- The part passes the drive from a servo's fast first wheel to its second one.
- It turns on a fixed, hard pin of 2.48 mm, at up to 4,090 rpm, in grease.
- Measured from the bush flange that it runs on (z 0): the first wheel, fixed to it and made to suit, lies from z 0 to 1. The next gear on the pin turns against it at z 2.9.
- Mate: 47 teeth, module 0.3, shift -0.35, 20° pressure angle, at 9 mm centres, from z 1.2 to 2.7; ratio 47:13.
- Stall brings 0.14 N m and 70 N on the teeth.
- 1,500 pieces a year.

The ratio sets 13 teeth, and shifting them out by 0.35 module matches the mate and avoids undercut. It also lifts the root circle to 3.36 mm, which leaves 0.42 mm of metal round the bore.

That wall is thin enough for the wheel's press fit to squeeze the bore, by an estimated 0.015 mm. I therefore ream it to 2.52 mm, 0.04 mm over the pin, so that it still turns freely once the wheel is on.

The lowest 1 mm of the teeth is turned down from 4.65 to 4.2 mm and pressed into a toothed hole in the wheel, which seats on the step. The pinion is 2.9 mm long, so it also spaces the next gear on the pin. It is hobbed from 16MnCr5 and case-hardened.

The part in CadQuery (millimetres):

```python
"""First pinion."""

import math
import cadquery as cq

CAP_H = 2
MIDDLE_H = 20.7
THINNING = 0.01  # each tooth is this much thinner, for backlash


class Gear:
    def __init__(self, module, teeth, shift, tip_d, thinning=THINNING):
        self.module = module
        self.teeth = teeth
        self.shift = shift
        self.tip_d = tip_d
        self.thinning = thinning


PINION_1 = Gear(0.3, 13, 0.35, 4.65)
PRESSURE_ANGLE = 20
FACE_1 = 1
FACE_2 = 1.5
GEAR_GAP = 0.2


class Stub:
    def __init__(self, d, length):
        self.d = d
        self.length = length


STUB_1 = Stub(4.2, FACE_1)
STUB_LEAD_IN = 0.15
FLANGE_T = 0.3
PINION_1_BORE = 2.52  # as reamed: the wheel, once pressed on, closes it a little
WELL_DEEP = 1.9
Z_MIDDLE = CAP_H
Z_TOP = Z_MIDDLE + MIDDLE_H
Z_DECK = Z_TOP - WELL_DEEP
Z_WHEEL_1 = Z_DECK + FLANGE_T
Z_WHEEL_2 = Z_WHEEL_1 + FACE_1 + GEAR_GAP
Z_OUTPUT = Z_WHEEL_2 + FACE_2 + GEAR_GAP
PINION_1_L = Z_OUTPUT - Z_WHEEL_1


def polar(radius, degrees):
    return radius * math.cos(math.radians(degrees)), radius * math.sin(math.radians(degrees))


def root_d(gear):
    return gear.module * (gear.teeth - 2.5 + 2 * gear.shift)


def flank(gear, inner_d, outer_d):
    """Radius and half the tooth's angle at the foot, the middle and the end of the involute."""
    pressure = math.radians(PRESSURE_ANGLE)
    base_r = gear.module * gear.teeth / 2 * math.cos(pressure)
    involute = lambda a: math.tan(a) - a
    at_base = (math.pi / 2 + 2 * gear.shift * math.tan(pressure) - gear.thinning / gear.module) / gear.teeth + involute(pressure)
    return [(r, math.degrees(at_base - involute(math.acos(min(1, base_r / r)))))
            for r in (inner_d / 2, (inner_d + outer_d) / 4, outer_d / 2)]


def toothed(gear):
    """Involute teeth with round roots, the first one on +x."""
    pitch = 360 / gear.teeth
    (foot_r, foot), (mid_r, mid), (tip_r, tip) = flank(gear, root_d(gear) + gear.module, gear.tip_d)
    outline = cq.Workplane("XY").moveTo(*polar(foot_r, -foot))
    for k in range(gear.teeth):
        a = k * pitch
        outline = (
            outline
            .threePointArc(polar(mid_r, a - mid), polar(tip_r, a - tip))
            .threePointArc(polar(tip_r, a), polar(tip_r, a + tip))
            .threePointArc(polar(mid_r, a + mid), polar(foot_r, a + foot))
            .threePointArc(polar(root_d(gear) / 2, a + pitch / 2), polar(foot_r, a + pitch - foot))
        )
    return outline.close()


def stubbed_pinion(gear, length, stub):
    # The stub: teeth turned down, with a lead-in
    turned_off = (
        cq.Workplane("XZ")
        .polyline([(stub.d / 2 - STUB_LEAD_IN, 0), (gear.tip_d, 0), (gear.tip_d, stub.length),
                   (stub.d / 2, stub.length), (stub.d / 2, STUB_LEAD_IN)])
        .close()
        .revolve(360, (0, 0, 0), (0, 1, 0))
    )
    return toothed(gear).extrude(length).cut(turned_off)


result = (
    stubbed_pinion(PINION_1, PINION_1_L, STUB_1)
    .faces(">Z").workplane(origin=(0, 0, 0))
    .hole(PINION_1_BORE)
)
```
